This plate closes the top of a drone's centre frame, yet the electronics below must come out past it. Sizes run from the aircraft's centre.
- 16 M3 studs: on the four 45° diagonals, at radius 98 and 144 mm, 12.5 mm to either side.
- M3 threads below it at 75 mm from the centre on each axis, and at (±85, ±53) mm.
- Four damper balls at (±17, ±60) mm, with 8 mm necks that grip 1.5 mm.
- A 116 × 76 mm board lifts straight out. Four 50 × 25 mm controllers slide to the middle, then lift out.
- Motor wires turn down near radius 110 mm on each diagonal and must stay reachable.
- Radios stand on 16 mm square pads at (±76, ±13), (±13, 84) and (±13, −88) mm.
- At full thrust each arm pushes 640 N along its diagonal.

The board and controllers must pass, so the plate becomes a ring around a 124 × 106 mm opening. That leaves 4 mm at each end of the board. The side strips are 28 mm wide, enough for the radio pads and the M3 holes.

I cut it from 1.5 mm 6061 sheet, the thickness the damper balls grip. At full thrust on all arms each side strip carries 2 × 640 N × cos 45° / 2 = 453 N. Across the section with the 3.4 mm hole that is 453 / (24.6 × 1.5) = 12 MPa. Bending of the ring comes on top and needs a test.

The corners reach out along the diagonals to 151 mm, which leaves about 5 mm of metal outside the last stud holes. A 47 × 18 mm window on each diagonal, centred at 114.5 mm, gives access to the motor wires. Everything is a flat cut, so one laser program makes the part.

CAD program (FreeCAD, mm):

```python
"""Upper plate."""

import FreeCAD as App
import Part
from FreeCAD import Vector

CLEAR = {2: 2.4, 2.5: 2.9, 3: 3.4}  # clearance holes
ARM_ANGLES = (225, 135, 45, 315)
COLUMN = (85, 53)
PLATE_T = 1.5
BRACE_AT = 75
UPPER_PLAN = [(73, 100), (93, 120), (120, 93), (90, 63)]
UPPER_OPENING = (124, 106, 12)  # the power board and the speed controllers come out through it
ARM_WINDOW = (114.5, 47, 18)
ROOT_SCREW_R, ROOT_SCREW_Y = (98, 144), 12.5
DAMPER_NECK = 8
TRAY_DAMPER = (17, 60)
Z = Vector(0, 0, 1)


def mirrored(x, y):
    """A point in all four quarters."""
    return [Vector(sx * x, sy * y, 0) for sx in (1, -1) for sy in (1, -1)]


def on_diagonals(radius, across=0):
    return [App.Rotation(Z, a).multVec(Vector(radius, across, 0)) for a in ARM_ANGLES]


def whole_plan(quarter):
    """A closed outline from the corners of its first quarter, listed from the y axis to the x axis."""
    half = quarter + [(x, -y) for x, y in quarter[::-1]]
    return [*half, *[(-x, -y) for x, y in half]][::-1]


def round_corners(solid, radius):
    """Fillet all the upright edges."""
    return solid.makeFillet(radius, [e for e in solid.Edges if e.BoundBox.ZLength > PLATE_T / 2])


def rounded_box(length, width, radius):
    """A plate-thick box centred on the z axis, with rounded corners."""
    box = Part.makeBox(length, width, PLATE_T, Vector(-length / 2, -width / 2, 0))
    return round_corners(box, radius)


ROOT_SCREWS = [(r, y) for r in ROOT_SCREW_R for y in (ROOT_SCREW_Y, -ROOT_SCREW_Y)]
FRAME_POSTS = [p for r, y in ROOT_SCREWS for p in on_diagonals(r, y)]
BRACE_TOPS = [App.Rotation(Z, a).multVec(Vector(0, BRACE_AT, 0)) for a in range(0, 360, 90)]

outline = [Vector(x, y, 0) for x, y in whole_plan(UPPER_PLAN)]
plate = Part.Face(Part.makePolygon(outline + outline[:1])).extrude(Vector(0, 0, PLATE_T))
plate = round_corners(plate, 6)

cutters = [rounded_box(*UPPER_OPENING)]
window = rounded_box(*ARM_WINDOW[1:], 6).translated(Vector(ARM_WINDOW[0], 0, 0))
cutters += [window.rotated(Vector(0, 0, 0), Z, a) for a in ARM_ANGLES]
cutters += [Part.makeCylinder(DAMPER_NECK / 2, PLATE_T, p) for p in mirrored(*TRAY_DAMPER)]
cutters += [
    Part.makeCylinder(CLEAR[3] / 2, PLATE_T, p)
    for p in FRAME_POSTS + BRACE_TOPS + mirrored(*COLUMN)
]

result = plate.cut(cutters)
Part.show(result)
```
